- Part of a compound gear in a racing servo. It turns on a fixed, hardened 1.2 mm pin, with grease.
- Datum: the underside of the wheel that it carries. That wheel is steel, 1.2 mm thick, and must be fixed to the pinion's lower end without slip.
- It drives a 26-tooth steel wheel, module 0.3, 20°, shift −0.5, 2.4 mm wide, at height 1.4 to 3.8 and 5.25 mm centre distance.
- Fixed land above, at height 4.0; another gear's end face below, at −0.05.
- Torque 0.12 N·m at stall; about 1,000 rpm.
- Wobble on the pin shows up as free play in the steering, so keep it near 0.02 mm without binding.
- Required: 6,000 a year.

The centre distance leaves nine teeth. They are shifted out by 0.5, which thickens their roots and leaves 0.5 mm of steel round the bore.

At stall the teeth carry 0.12 / 0.00135 = 89 N. Over 2.4 mm at module 0.3 that is 123 MPa before form and notch factors, which raise it several times. Hence 16MnCr5, turned, hobbed and case-hardened.

The teeth run down to the lower end, and are turned down to 2.9 mm over the lowest 1.2 mm. This toothed stub keys a broached wheel, and the full teeth above it form the shoulder. A 0.1 mm chamfer starts the press fit.

Overall length is 3.95 mm, for 0.05 mm of end play below the fixed land. The top 0.1 mm is a plain ring just under the root circle, so the tooth ends don't rub. The bore is reamed to 1.22 mm and held to ±0.008.

The model, in CadQuery:

```python
"""Third pinion."""

import math
import cadquery as cq

DECK_UNDER_H = 16.7
SEAT_PLAY = 0.1
STAGES = [(0.15, 10, 32, 0.7), (0.3, 7, 28, 0.8), (0.3, 9, 26, 1.2), (0.3, 9, 26, 2.4), (0.3, 12, 32, 4)]
SHIFTS = [0.5, 0.55, 0.5, 0.5, 0.5]  # pinions are shifted out and wheels in
PRESSURE_ANGLE, BACKLASH, PINION_ADDENDUM = 20, 0.008, 0.8  # backlash is for each gear; the short addendum keeps a land on the pinions' tips
WHEEL_GAP = 0.2
THRUST_LAND = 0.1
END_PLAY = 0.05
BORE_PLAY = 0.02
REAMED_PLAY = 0.01
CENTRE_PIN, OUTER_PIN = (1.5, 14, 15.85), (1.2, 10, DECK_UNDER_H + END_PLAY)  # diameter, length, height of the lower end
GEAR_BORE = {k: pin[0] + BORE_PLAY for k, pin in ((1, OUTER_PIN), (2, CENTRE_PIN), (3, OUTER_PIN), (4, CENTRE_PIN))}
GEAR_L = {k: STAGES[k - 1][3] + STAGES[k][3] + 2 * WHEEL_GAP - END_PLAY for k in GEAR_BORE}  # from the underside of its wheel
GEAR_L[4] -= THRUST_LAND  # the fixed land above the fourth pinion stands lower by this much
STUBS = {1: (2.3, 1.7), 2: (2.9, 2.3), 3: (2.9, 2.3), 4: (3.8, 3.2)}  # a pinion's teeth are turned down to key its wheel: their tips, the wheel's drilled hole


def pinion_d(stage):
    module, count, _, _ = STAGES[stage]
    return module * (count + 2 * (PINION_ADDENDUM + SHIFTS[stage]))


def root_d(module, count, shift):
    return module * (count + 2 * (shift - 1.25))


def teeth(module, count, shift, tip_d):
    """The outline of a hobbed involute gear, with rounded roots and a tooth on +X."""
    alpha = math.radians(PRESSURE_ANGLE)
    pitch_r, root_r, tip_r = module * count / 2, root_d(module, count, shift) / 2, tip_d / 2
    base_r = pitch_r * math.cos(alpha)
    start_r = math.hypot(base_r, max(pitch_r * math.sin(alpha) - module * (1 - shift) / math.sin(alpha), 0))
    thickness = module * (math.pi / 2 + 2 * shift * math.tan(alpha)) - BACKLASH

    def half(r):
        roll = math.acos(min(base_r / r, 1))
        return thickness / (2 * pitch_r) + math.tan(alpha) - alpha - math.tan(roll) + roll

    def polar(r, angle):
        return r * math.cos(angle), r * math.sin(angle)

    radii = [start_r + (tip_r - start_r) * (k / 4) ** 1.5 for k in range(5)]
    step, foot = 2 * math.pi / count, half(start_r)
    outline = cq.Workplane("XY").moveTo(*polar(start_r, -foot))
    for k in range(count):
        mid = k * step
        outline = (
            outline
            .spline([polar(r, mid - half(r)) for r in radii[1:]], includeCurrent=True)
            .threePointArc(polar(tip_r, mid), polar(tip_r, mid + half(tip_r)))
            .spline([polar(r, mid + half(r)) for r in radii[-2::-1]], includeCurrent=True)
            .threePointArc(polar(root_r, mid + step / 2), polar(start_r, mid + step - foot))
        )
    return outline.close()


def pinion_profile(stage):
    """The turned outline of a pinion, as radius and height from its lower end: stub, teeth with a lead-in, thrust land."""
    module, count, _, _ = STAGES[stage]
    tip_r, land_r, edge = pinion_d(stage) / 2, root_d(module, count, SHIFTS[stage]) / 2 - REAMED_PLAY, module / 2
    stub_r, stub_l, top = STUBS[stage][0] / 2, STAGES[stage - 1][3], GEAR_L[stage]
    return [(stub_r - THRUST_LAND, 0), (stub_r, THRUST_LAND), (stub_r, stub_l), (tip_r, stub_l), (tip_r, top - THRUST_LAND - edge),
            (tip_r - edge, top - THRUST_LAND), (land_r, top - THRUST_LAND), (land_r, top)]


stage = 3
bore = GEAR_BORE[3]

module, count, _, _ = STAGES[stage]
profile = pinion_profile(stage)
length = profile[-1][1]

result = (
    cq.Workplane("XZ")
    .polyline([(0, 0), *profile, (0, length)])
    .close()
    .revolve(360, (0, 0, 0), (0, 1, 0))
    .intersect(teeth(module, count, SHIFTS[stage], pinion_d(stage) + SEAT_PLAY * module).extrude(length))
    .faces("<Z")
    .workplane(origin=(0, 0, 0))
    .hole(bore)
)
```
